- A fixed right hand for a small humanoid robot that gestures to an audience. It grips nothing and carries nothing, but must read as a hand from a few metres, with palm, fingers and thumb.
- It is fixed to the front end of a plastic bar across the forearm's end. The bar is 14 mm wide, and its end face 9.1 x 2.8 mm.
- Datum: middle of that end face. Two pilot holes for 2 mm tapping screws lie 2.8 mm to either side.
- The forearm's flat end is 4 mm above the datum. The forearm is 23.4 mm wide, and the hand should suit it.
- Fingertips at most 40 mm below the datum; the palm faces back, the thumb is on the body's side.
- It gets knocked when the robot falls.
- 2,000 a year.

With no load to carry, shape and price decide. One piece of 1 mm 5052, cut and folded, gives a hand without tooling, and needs no threads.

A small root plate lies on the bar's end, with two 2.2 mm holes 5.6 mm apart. Its upper edge is 3.5 mm above them, 0.5 mm under the forearm. From the root the palm leans forward by 12°. It is 22 mm wide, close to the forearm's 23.4. The fingers are one plate, 11 mm long, bent back by 56° toward the palm. The tip ends 33.5 mm below the screws.

The thumb folds back from the root's inner edge. Its plate stands 10.5 mm from the middle, so it passes the 14 mm bar with 3.5 mm to spare, and reaches 17.5 mm down. It has one more 2.2 mm hole.

A 1 mm relief frees the wrist's bend from the thumb's. Fingertips and thumb have rounded corners. Fingers, wrist and thumb are folded in that order.

The model, in CadQuery:

```python
"""Hand right."""

from math import cos, radians, sin
import cadquery as cq

T = 1.0  # thickness of the sheet; the inside radius of every bend is one thickness
RELIEF = 1.0
M2_CLEAR = 2.2
CHEEK_SCREW_Y = 2.8
HAND_W, HAND_ROOT, PALM_L, PALM_ANGLE, FINGER_L, FINGER_ANGLE = 22.0, 4.0, 18.5, 12.0, 11.0, 56.0
THUMB_L, THUMB_FROM, THUMB_TO = 17.5, 6.0, 20.0


def outline(*corners):
    """A sketch through the corners (x, y) or (x, y, radius), counterclockwise."""
    points = [c[:2] for c in corners]
    sketch = cq.Sketch().polygon([*points, points[0]])
    for x, y, *radius in corners:
        if radius:
            sketch = sketch.reset().vertices(cq.selectors.NearestToPointSelector((x, y, 0))).fillet(radius[0])
    return sketch.reset()


def bend(a, b, start, angle, t=T):
    """A bend about the line a-b, from the direction start, right-handed through the angle."""
    a, b, start = cq.Vector(a), cq.Vector(b), cq.Vector(start)
    along = b - a
    return (
        cq.Workplane(cq.Plane(origin=a, xDir=along, normal=along.cross(start)))
        .polyline([(0, t), (along.Length, t), (along.Length, 2 * t), (0, 2 * t)])
        .close()
        .revolve(angle, (0, 0), (1, 0))
    )


def make_hand_left():
    """Root, palm, fingers and thumb. The origin lies between its screws on the inner face; it reaches toward -z, and the palm looks toward +y."""
    edge = T - HAND_W / 2 + 0.5
    palm, finger = radians(PALM_ANGLE), radians(PALM_ANGLE - FINGER_ANGLE)
    palm_way, palm_in = cq.Vector(0, -sin(palm), -cos(palm)), cq.Vector(0, cos(palm), -sin(palm))
    finger_in = cq.Vector(0, cos(finger), -sin(finger))
    wrist = cq.Vector(0, -2 * T, -HAND_ROOT - 1.5)
    knuckle = wrist + palm_in * (3 * T) + palm_way * PALM_L
    half_width = cq.Vector(HAND_W / 2, 0, 0)

    root_outline = (
        outline((edge, 3.5), (edge, -HAND_ROOT), (edge + RELIEF, -HAND_ROOT), (edge + RELIEF, wrist.z), (7, wrist.z), (7, 3.5, 1))
        .push([(-CHEEK_SCREW_Y, 0), (CHEEK_SCREW_Y, 0)])
        .circle(M2_CLEAR / 2, mode="s")
    )
    hand = cq.Workplane("XZ").placeSketch(root_outline).extrude(T)

    hand = hand.union(bend(wrist + cq.Vector(7, 0, 0), wrist + cq.Vector(edge + RELIEF, 0, 0), (0, 1, 0), PALM_ANGLE))
    palm_outline = outline((edge + RELIEF, 0), (7, 0), (7, 1), (HAND_W / 2, 1, 0.5), (HAND_W / 2, PALM_L), (-HAND_W / 2, PALM_L),
                           (-HAND_W / 2, 4, 0.5), (edge + RELIEF, 4, 0.5))
    palm_plane = cq.Plane(origin=wrist + palm_in * T, xDir=(1, 0, 0), normal=palm_in)
    hand = hand.union(cq.Workplane(palm_plane).placeSketch(palm_outline).extrude(T))

    hand = hand.union(bend(knuckle - half_width, knuckle + half_width, palm_in * -1, FINGER_ANGLE))
    finger_outline = outline((HAND_W / 2, 0), (HAND_W / 2, FINGER_L, 1.5), (-HAND_W / 2, FINGER_L, 1.5), (-HAND_W / 2, 0))
    finger_plane = cq.Plane(origin=knuckle - finger_in * (2 * T), xDir=(1, 0, 0), normal=finger_in)
    hand = hand.union(cq.Workplane(finger_plane).placeSketch(finger_outline).extrude(T))

    hand = hand.union(bend((edge, T, 3.5), (edge, T, -HAND_ROOT), (0, -1, 0), 90))
    thumb_outline = (
        outline((T, 3.5), (T, -HAND_ROOT), (2.5, -HAND_ROOT), (2.5, -8, 1), (THUMB_FROM, -8, 1), (THUMB_FROM, -THUMB_L, 3),
                (THUMB_TO, -THUMB_L, 3), (THUMB_TO, 3.5, 1))
        .push([(10, -1)])
        .circle(M2_CLEAR / 2, mode="s")
    )
    return hand.union(cq.Workplane("YZ").workplane(offset=edge - 2 * T).placeSketch(thumb_outline).extrude(T))


result = make_hand_left().mirror("YZ")
```
